A motor's front ball bearing fixes the shaft lengthwise. This part keeps its outer ring in the flange. We need 2,000 a year.

From the bearing's inner face, towards the motor's inside:
- The outer ring is 100 mm across and solid down to about 86 mm. Seal and inner ring inside that must not be touched.
- The hub round the bearing is 132 mm across and ends 0.2 mm short of the bearing's face.
- Five M5 screws come through the hub from outside, evenly spaced on a 118 mm circle. They are 6 mm too long for the hub and have no room for nuts.
- A live winding begins 10 mm away.
- Axial load: the 21 kg rotor, if the motor stands with its shaft end up. A 210 N spring pushes the rotor the other way, towards the shaft end.

The part is a flat ring with five threads, so I laser cut it from 6 mm S355 plate, tap it and zinc plate it. Steel holds M5 threads well at this thickness: 6 mm is 7.5 turns, and the screws end flush with the ring's back. That leaves 4 mm to the winding.

The 88 mm bore stays clear of the bearing's seal and covers about 5 mm of the outer ring all round. The hub stops 0.2 mm short, so the ring meets the bearing first and the screws clamp it rather than the casting. The rotor weighs 206 N, or 41 N a screw even without the spring's help, which is small beside the clamping force.

At 134 mm outside, the ring has 5.5 mm of steel beyond each thread. Nothing on it depends on which way round it is fitted.

The part in CadQuery (millimetres):

```python
"""Bearing retainer."""

import cadquery as cq

RETAINER_ID, RETAINER_OD, RETAINER_T = 88, 134, 6
RETAINER_SCREWS = 5
RETAINER_CIRCLE = 118

result = (
    cq.Workplane("XY")
    .circle(RETAINER_OD / 2)
    .circle(RETAINER_ID / 2)
    .extrude(RETAINER_T)
    .faces(">Z")
    .workplane(origin=(0, 0, RETAINER_T))
    .polarArray(RETAINER_CIRCLE / 2, 90, 360, RETAINER_SCREWS)
    .hole(5)
)
```
